- The first floor of a robot's post frame; it carries computer, converter and control board.
- Datum: the robot's middle; x left, y rear.
- Posts, 20 x 20 with M6 end threads: below at (±105, -100) and (±105, 110), above at (±136, -62) and (±136, 75). Each upper post pushes or pulls with up to 150 N.
- Computer, cooled from below too: M4 at x 6 and 118, y -70 and 10.
- Converter: M4 at (29, 66) and (103, 66).
- Board, 120 x 150 about (-63, -8), on M3 standoffs at x -118, -49.5 and -8, y -78 and 62.
- Two rubber cable entries for 64 x 22 openings, corners R8, at (±45, 112).
- Room inside the shell: x ±185, y -130 to 145, corners R80.
- 30 a year, indoors.

The upper posts stand up to 49 mm away from the lower ones, so the deck works in bending. Between the computer's window and the rounded front corner the plate is only 68 mm wide, less an M4 hole. With 150 N on a post and a strip 60 mm wide taking part, 4 mm plate sees 150 × 49 / 160 = 46 MPa. That is far below the 240 MPa of 6061-T6, and 4 mm is also enough for M3 and M4 threads. The units can then be screwed on from above without nuts.

A flat plate, laser cut and tapped, does everything here. It is 330 x 244 mm with R45 corners, which keeps it inside the shell while all eight posts bear fully. Post holes are 6.6 mm for M6 screws.

A 70 x 70 window under the computer lets air reach its underside. An 80 x 100 window lies under the board, inside its ring of standoffs. The two cable openings are cut to the entries' size, near the rear edge, where leads can be reached.

The model, in FreeCAD:

```python
"""Equipment deck."""

import FreeCAD as App
import Part
from FreeCAD import Vector

LEFT, RIGHT = 1, -1
SIDES = (LEFT, RIGHT)


def grid(dx, dy, x=0, y=0):
    """The four corners of a hole pattern dx by dy about (x, y)."""
    return [(x + i * dx / 2, y + j * dy / 2) for i in (1, -1) for j in (-1, 1)]


def both(*points):
    """Points and their mirror images in x."""
    return [(side * x, *rest) for side in SIDES for x, *rest in points]


CLEAR = {3: 3.4, 4: 4.5, 5: 5.5, 6: 6.6}  # ISO 273 medium
DECK_T = 4
LOWER_POSTS = both((105, -100), (105, 110))
MIDDLE_POSTS = both((136, -62), (136, 75))
LEFT_WAY, RIGHT_WAY = both((45, 112))  # the cable ways in the equipment deck
LOWER_WINDOW = (64, 22, 8)
# Each unit: its place and its holes about that place
UNITS = {
    "Computer": ((62, -30), grid(112, 80)),
    "Converter": ((66, 66), both((37, 0))),
}
BOARD_AT = (-63, -8)
BOARD_HOLES = grid(110, 140) + [(13.5, 70), (13.5, -70)]


def outline(left, front, right, rear, radius):
    """A block as thick as the deck, with round upright corners."""
    block = Part.makeBox(right - left, rear - front, DECK_T, Vector(left, front, 0))
    return block.makeFillet(radius, [e for e in block.Edges if e.BoundBox.ZLength > DECK_T / 2])


def window(size, at=(0, 0)):
    """A rectangle (width, height, corner radius) about at, through the deck."""
    w, h, r = size[0] / 2, size[1] / 2, size[2]
    return outline(at[0] - w, at[1] - h, at[0] + w, at[1] + h, r)


def holes(*patterns):
    """Cylinders through the deck: each pattern is a diameter and its points."""
    return [Part.makeCylinder(d / 2, DECK_T, Vector(x, y, 0)) for d, points in patterns for x, y in points]


def about(centre, points):
    return [(centre[0] + u, centre[1] + v) for u, v in points]


def unit_holes(name):
    at, points = UNITS[name]
    return about(at, points)


def deck(half, front, rear, radius):
    return outline(-half, front, half, rear, radius)


BOARD_SCREWS = about(BOARD_AT, BOARD_HOLES)

plate = deck(165, -114, 130, 45)
cuts = [window(LOWER_WINDOW, p) for p in (LEFT_WAY, RIGHT_WAY)]
cuts.append(window((70, 70, 10), UNITS["Computer"][0]))
cuts.append(window((80, 100, 10), BOARD_AT))
cuts += holes((CLEAR[6], LOWER_POSTS + MIDDLE_POSTS), (4, unit_holes("Computer") + unit_holes("Converter")), (3, BOARD_SCREWS))

result = plate.cut(cuts)
Part.show(result)
```
